In a plug's cable gland this part grips rubber cable of 6 to 15 mm against an 80 N pull. Measure forward from the gland nut's back face, with the nut home. The nut turns, its end wall pushes at 3.5 mm with up to 610 N, and a bead 38.6 mm across in its 39.8 mm bore, from 10 mm on, is there to pull this part back. From 11.5 mm it enters a fixed neck, bored 37.6 mm, with two opposite ribs up to 7.8 mm wide that reach in to 16.6 mm from the axis. These must stop it turning before the nut's thread starts, at 28 mm. Inside the neck a ring, 33.2 mm across, begins at 20 mm. From there on it has four fins, 3 mm wide, that reach out to 18.4 mm from the axis, two in grooves along the ribs and two square to them. It has four 30 degree ramps, set at 45 degrees to the ribs in channels 9.6 mm wide, narrowing to 8.2 mm; they pass 9.3 mm radius at 32.4 mm. Travel is 9 mm, and 300,000 are needed a year.

The fingers must bend often and slide under load, which suits acetal, injection moulded in one piece.

Four stiff fingers hang on hinges 1.5 mm thick, so the bending stays there and the jaws stay straight. They are moulded shut, and the cable spreads them. Each narrows from 10 to 7.6 mm to run in its channel. A keel with a rounded heel rides down the ramp and presses the jaw inward. Three rows of blunt teeth, 0.4 mm high, bed into the sheath without cutting it.

A skirt, 37.2 mm across at the back, passes between ring and neck. It has four gaps, about 8 mm wide. Two of them straddle the ribs, so the turning nut cannot twist the fingers or the cable. All four clear the ring's fins. The skirt stands 2 mm out of the nut, so the fitter can set it on the ribs before the thread starts.

In each gap a hook reaches 39.6 mm across. It snaps past the nut's bead and pulls the basket back when the nut is slackened.

The part in CadQuery (millimetres):

```python
"""Clamping basket."""

import cadquery as cq

COLLAR_R = 27.5
NUT_L = 28
END_WALL = 3.5
NUT_BORE_R = 19.9
CATCH_X = 10
FINGERS, FINGER_W, KEEL_W, SLIT_W = 4, (10, 7.6), (3.4, 3), (1.5, 1)  # widths at root and tip
BASKET_R, BASKET_BORE_R, BASE_X, HINGE_X, KEEL_X, TIP_X = 18.6, 12.1, 5.5, 12, 16, 37
SKIRT_X, SKIRT_GAP = NUT_L + 2, 8  # the skirt's gaps straddle the neck's ribs before the thread starts, so the nut can't twist fingers or cable
HOOK_R, HOOK_W = 19.8, (5.4, 4.7)  # a hook in each gap snaps behind the nut's bead
HOOK = [(END_WALL, 17.8), (END_WALL, 18.7), (7.5, 18.8), (CATCH_X - 0.4, HOOK_R), (CATCH_X, HOOK_R), (CATCH_X, 18)]
HINGE_R, HINGE_T, HEEL = 10, 1.5, (33, 9.3, 5)  # the keel's rounded heel rides on a ramp
TEETH, TOOTH_H = [(29, 3.2), (33, 2.85), (TIP_X, 2.5)], 0.4  # low and blunt, so the whole jaw bears on the sheath
FINGER_FACE = [(END_WALL, HINGE_R + 0.5), (HINGE_X, HINGE_R), (25.5, 4),
               *(p for x, r in TEETH for p in ((x - 2, r + TOOTH_H + 0.2), (x - 1, r), (x - TOOTH_H, r), (x, r + TOOTH_H)))]
FINGER_BACK = [(TIP_X, 5), (27, 5.9), (KEEL_X, 11.2), (HINGE_X, HINGE_R + HINGE_T),
               (BASE_X, 11.9, 0.6), (BASE_X, 13), (END_WALL, 13)]
RING_R = 16.6


def outline(points):
    """A closed sketch; a third number rounds that corner."""
    corners = [p[:2] for p in points]
    sketch = cq.Sketch().polygon([*corners, corners[0]])
    for u, v, radius in (p for p in points if len(p) == 3):
        sketch = sketch.vertices(cq.selectors.NearestToPointSelector((u, v, 0))).fillet(radius).reset()
    return sketch


def turned(points):
    """Revolves (x, radius) points about the X axis."""
    return cq.Workplane("XZ").placeSketch(outline(points)).revolve(360, (0, 0, 0), (1, 0, 0))


def around(count, bar, start=0):
    """Copies of a bar, evenly spaced about the X axis."""
    copies = bar.rotate((0, 0, 0), (1, 0, 0), start)
    for k in range(1, count):
        copies = copies.union(bar.rotate((0, 0, 0), (1, 0, 0), start + 360 * k / count))
    return copies


def rib(points, back_w, front_w):
    """A side outline of (x, radius) points, as a bar whose width tapers along X."""
    back, front = min(p[0] for p in points), max(p[0] for p in points)
    plan = (
        cq.Workplane("XY")
        .polyline([(front, front_w / 2), (back, back_w / 2), (back, -back_w / 2), (front, -front_w / 2)])
        .close()
        .extrude(2 * COLLAR_R, both=True)
    )
    return cq.Workplane("XZ").placeSketch(outline(points)).extrude(COLLAR_R, both=True).intersect(plan)


def oblong(back, front, inner, outer):
    return [(back, inner), (front, inner), (front, outer), (back, outer)]


def slit():
    """The gap between two jaws."""
    return rib(oblong(KEEL_X, TIP_X, 0, HINGE_R), *SLIT_W)


basket = turned([(END_WALL, BASKET_BORE_R), (END_WALL, BASKET_R), (SKIRT_X, BASKET_R - 0.25), (SKIRT_X, RING_R + 0.5),
                 (BASE_X, RING_R + 0.25, 0.5), (BASE_X, BASKET_BORE_R)])
skirt_gap = rib(oblong(BASE_X, SKIRT_X, 0, NUT_BORE_R), SKIRT_GAP - 0.4, SKIRT_GAP + 0.4)
finger = rib([*FINGER_FACE, *FINGER_BACK], *FINGER_W)
keel = rib([HEEL, *FINGER_BACK[:3]], *KEEL_W)

result = (
    basket
    .cut(around(FINGERS, skirt_gap))
    .union(around(FINGERS, rib(HOOK, *HOOK_W)))
    .union(around(FINGERS, finger, 180 / FINGERS))
    .union(around(FINGERS, keel, 180 / FINGERS))
    .cut(around(FINGERS, slit()))
)
```
